- Job: on the right end of a toy robot's crank, it rocks one leg and, through a link, one arm.
- Datum: the start of the flat on the shaft's end; outward is plus, on the shaft's axis.
- Shaft: 3 mm steel with a flat 0.5 mm deep, ending at +4.5. The gearbox wall is at -0.3.
- Leg: an ABS lever from +2.4 to +5.2, with a slot 13.3 mm wide and 20 long. It must be moved 3 mm each way, toward the side opposite the flat.
- Arm: a link whose inner face is at +6. It turns on a steel pin with a knurled 2 mm tip, 2.16 mm over the crests and 2.5 mm long, at 3.5 mm radius. Seen from outside, the pin lies 75° counter-clockwise from the leg's throw.
- 59 rpm, greased. A clutch limits the torque to 0.15 N m, so the leg pushes back with 50 N in mid-stride. At the end of a stride the clutch gives no relief, and a pulled boot pushes with 325 N.
- 60,000 a year.

A disc in a slot needs no bearing of its own, as long as the material slides well. Acetal on the ABS lever does, and moulding sets both throws in one piece.

The disc is 13 mm across, set 3 mm off the axis, and runs from +2 to +5.7. It covers the lever's full thickness and ends 0.3 mm short of the link. It touches the slot's straight side only along a line, 2.8 mm long. With moduli of 2800 MPa for acetal and 2300 MPa for ABS, which act together as 1440 MPa, the pressure at 325 N peaks at √(325 / 2.8 x 1440 / (π x 6.5)) = 90 MPa. ABS starts to yield under such a line at about 75 MPa, so a pulled boot can dent the slot by a few hundredths of a millimetre, which is little beside its 0.3 mm of play. At the 50 N of mid-stride the peak is about 35 MPa, which the ABS stands. A 6 mm hub fills the space to the gearbox.

The shaft's hole is a blind D, 4.5 mm deep, so the part is pushed on until it stops and cannot be fitted at a wrong angle. Alone, the flat would carry 0.15 N m at a peak of about 80 MPa, more than acetal stands, so the press fit on the shaft must share the load; this needs a test.

The pin's hole is 1.96 mm wide for a press fit and 2.8 mm deep. About 1 mm of wall remains between it and the shaft's hole.

The model, in CadQuery:

```python
"""Eccentric right. z = 0 is the start of the shaft's flat, and outward is -z: the left one is drawn, then mirrored."""

import math
import cadquery as cq

PIN_DRAFT = 0.6  # degrees, on the disc's rim
THROW = 3
SHAFT_D = 3
ECCENTRIC_D = 13
FLAT = 0.5  # depth of the flats that clock the eccentrics
ECCENTRIC_X, ECCENTRIC_HUB, ECCENTRIC_T = 13.3, 2, 3.7
LINK_THROW = 3.5
LINK_PHASE = -75
PIN_TIP_D = 2
CRANK_LENGTH = 35.6
PRESS = 0.04


def polar(r, angle):
    return r * math.cos(math.radians(angle)), r * math.sin(math.radians(angle))


def bore(d, start, end):
    """A hole along z with a lead-in at its start."""
    lead = math.copysign(0.3, end - start)
    return (
        cq.Workplane("XZ")
        .polyline([(0, start), (d / 2 + 0.3, start), (d / 2, start + lead), (d / 2, end), (0, end)])
        .close()
        .revolve(360, (0, 0, 0), (0, 1, 0))
    )


def eccentric_bore():
    """A blind D, whose flat lies opposite the throw; the shaft's end stops on its floor."""
    depth, flat = CRANK_LENGTH / 2 - ECCENTRIC_X, SHAFT_D / 2 - FLAT
    beyond_flat = (
        cq.Workplane("XZ")
        .polyline([(-3, 0), (-flat - 0.3, 0), (-flat, 0.3), (-flat, depth), (-3, depth)])
        .close()
        .extrude(3, both=True)
    )
    return bore(SHAFT_D - PRESS, 0, depth).cut(beyond_flat)


def make_eccentric_left():
    """The disc rocks the leg; the pin in its face works the arm's link."""
    top = ECCENTRIC_HUB + ECCENTRIC_T
    hub = cq.Workplane("XY").circle(3).extrude(ECCENTRIC_HUB)
    pin_bore = bore(PIN_TIP_D - PRESS, top, ECCENTRIC_HUB + 0.9)
    return (
        cq.Workplane("XY", origin=(THROW, 0, ECCENTRIC_HUB))
        .circle(ECCENTRIC_D / 2)
        .extrude(ECCENTRIC_T, taper=PIN_DRAFT)
        .union(hub)
        .cut(eccentric_bore())
        .cut(pin_bore.translate((*polar(LINK_THROW, LINK_PHASE), 0)))
    )


result = make_eccentric_left().mirror("XY")
```
